In a benchtop centrifuge, liquid that enters the lid lock's slot drips inside the case, above the mains power supply. This part must catch it and lead it out through the floor. Datum: spindle axis and bench, front toward −y. Drips fall from about 115 mm height near x = 10, y = −130 to −110 mm. The supply fills x −92 to 66, y −133 to −37, up to height 69. Three M4 posts end at height 84, at (−100, −29), (74, −128) and (74, −48). The floor has a 13.5 mm hole at (−100.5, −80), its underside at height 23. The case wall curves across the front left corner and leaves no room at (−110, −135). Expect blood, water and ethanol, a few millilitres at a time. Yearly need: 3,000.

A tray with its own drain pipe catches and drains in one moulding, with no hose joint to leak over live parts. Flame-retardant ABS suits a place beside the mains supply.

The 2 mm floor falls 1.5° toward the drain, so a large spill runs off. A few millilitres of water or blood may not: the slope draws 1 ml of water down with 0.26 mN, while its grip on ABS is some 0.7 mN. The tray keeps such a spill off the supply but doesn't lead it all out, so whoever opens the case must wear gloves and wipe the tray clean. To lead out a few millilitres, the floor must fall 4°: that draws 3 ml with 2.1 mN, against a grip of some 1.2 mN, which grows with the puddle's width. Floor and rim then rise by 7 mm at the far end, and the two ears there must thicken upward to meet the floor. Inside, the tray is about 9 mm deep at the drain and 5 mm at the far end. Its underside stays 6 mm or more above the supply.

The pipe, 12 mm outside and 8 mm inside at its tip, passes the floor hole with 0.75 mm to spare all round, and ends 2 mm below the floor so that drops fall clear. Three 2 mm ears lie on the posts.

The front left corner is cut off to clear the case wall. That leaves a few millimetres of the supply's corner bare, but about 100 mm from where the drips land.

The part in CadQuery (millimetres):

```python
"""Drip shield. Leads what runs in at the lid lock's slot over the power supply and out through the base."""

from math import radians, tan
import cadquery as cq

FLOOR_Z = 23
CHASSIS_Z = 33
CHASSIS_T = 6
BED_Z = CHASSIS_Z + CHASSIS_T
SHIELD_H, SHIELD_T, SHIELD_POSTS = 45, 2, [(-100, -29), (74, -128), (74, -48)]
SHIELD_TOP, SHIELD_FALL, DRAIN, DRAIN_D, DRAIN_Z = BED_Z + SHIELD_H + SHIELD_T, 1.5, (-100.5, -80), 12, 75


def outline(*corners):
    """A wire through corners (x, y, radius)."""
    wire = cq.Wire.makePolygon([cq.Vector(x, y, 0) for x, y, _ in corners], close=True)
    for x, y, radius in corners:
        corner = min(wire.Vertices(), key=lambda v: (v.Center() - cq.Vector(x, y, 0)).Length)
        wire = wire.fillet2D(radius, [corner])
    return wire


def peg(x, y, d, tip, root, draft=0.5):
    """A boss or cored hole, d across at its tip, that widens toward its root."""
    length = abs(root - tip)
    return cq.Solid.makeCone(
        d / 2, d / 2 + length * tan(radians(draft)), length, cq.Vector(x, y, tip), cq.Vector(0, 0, root - tip)
    )


def basin(inset=0):
    """The drip shield's form: a tray that falls to a pipe."""
    profile = outline((-90, -135, 10), (68, -135, 6), (68, -35, 6), (-110, -35, 6), (-110, -98, 10))
    if inset:
        profile = profile.offset2D(-inset)[0]
    above_floor = (
        cq.Workplane("XY", origin=(*DRAIN, DRAIN_Z + inset))
        .transformed(rotate=(0, -SHIELD_FALL, 0))
        .box(500, 500, 50, centered=(True, True, False))
    )
    # The pipe's junction with the underside of the tray
    x, y = DRAIN
    junction = cq.selectors.BoxSelector(
        (x - 8, y - 8, DRAIN_Z - 3), (x + 8, y + 8, DRAIN_Z + 5), boundingbox=True
    )
    return (
        cq.Workplane("XY")
        .add(profile)
        .toPending()
        .extrude(-15, taper=2)
        .translate((0, 0, SHIELD_TOP))
        .intersect(above_floor)
        .faces("<Z")
        .edges()
        .fillet(1.5 * SHIELD_T - inset)
        .union(cq.Workplane(obj=peg(*DRAIN, DRAIN_D - 2 * inset, FLOOR_Z - 2, SHIELD_TOP - SHIELD_T)))
        .edges(junction)
        .fillet(SHIELD_T / 2 + inset)
    )


shield = (
    cq.Workplane("XY", origin=(0, 0, SHIELD_TOP - SHIELD_T))
    .pushPoints(SHIELD_POSTS[:1])
    .rect(11, 18)
    .pushPoints(SHIELD_POSTS[1:])
    .rect(18, 11)
    .extrude(SHIELD_T)
    .edges("|Z")
    .fillet(4)
    .pushPoints(SHIELD_POSTS)
    .circle(2.25)
    .cutThruAll()
    .union(basin())
    .cut(basin(SHIELD_T))
)

result = shield
```
